Two short links carry the load sensor in the shank of a powered leg, and their steel pins rock in the aluminium ears of the housings. We need the bearing between pin and ear: eight per leg, 40 a year.

Each ear is 5 mm thick with a 7.00 mm bore. The pin is hardened, ground to 4.99 mm. Counting from the ear's inner face, the link's side begins 1.05 mm away. The links must not wander sideways, because that would disturb the reading; 0.1 mm in all is the most we accept.

Motion is slow, about 10° back and forth with every step. Radial load reaches 0.8 kN on each ear, and some side load comes with it. No one will oil it regularly.

Slow rocking under load, with little oil, suits phosphor bronze against a hardened pin. A needle bearing would dent under such small movements and would not fit a 7 mm bore.

The bush is pressed into the ear: 7.02 mm outside for a 7.00 mm bore. Inside it is reamed to 5.04 mm before pressing. The press closes the bore by about 0.01 mm, to 5.03 mm, which leaves the pin about 0.04 mm of play in diameter. With the flange the bearing length is 6 mm, so 0.8 kN gives 800 / (5 × 6) = 27 MPa, moderate for bronze.

The flange is 10 mm across and 1 mm thick. It fills the gap to the link except for 0.05 mm. With one bush on each side the link can move 0.1 mm in all, and side load meets bronze, not the aluminium ear.

A 0.3 mm chamfer leads the bush into its bore. It is turned, reamed and parted off in one chucking, so flange and bore are square.

The part in CadQuery (millimetres):

```python
"""Link bush."""

import cadquery as cq

EAR = 5
SMALL_LEAD_IN = 0.3
BUSH = 7
BUSH_BORE = 5.04
BUSH_FLANGE = (10, 1)  # takes the side load
PRESS = 0.02


def link_bush_profile():
    r, (flange, thick) = (BUSH + PRESS) / 2, BUSH_FLANGE
    return [(flange / 2, -thick), (flange / 2, 0), (r, 0), (r, EAR - SMALL_LEAD_IN), (r - SMALL_LEAD_IN, EAR)]


result = (
    cq.Workplane("XZ")
    .polyline([(BUSH_BORE / 2, -BUSH_FLANGE[1]), *link_bush_profile(), (BUSH_BORE / 2, EAR)])
    .close()
    .revolve(360, (0, 0, 0), (0, 1, 0))
)
```
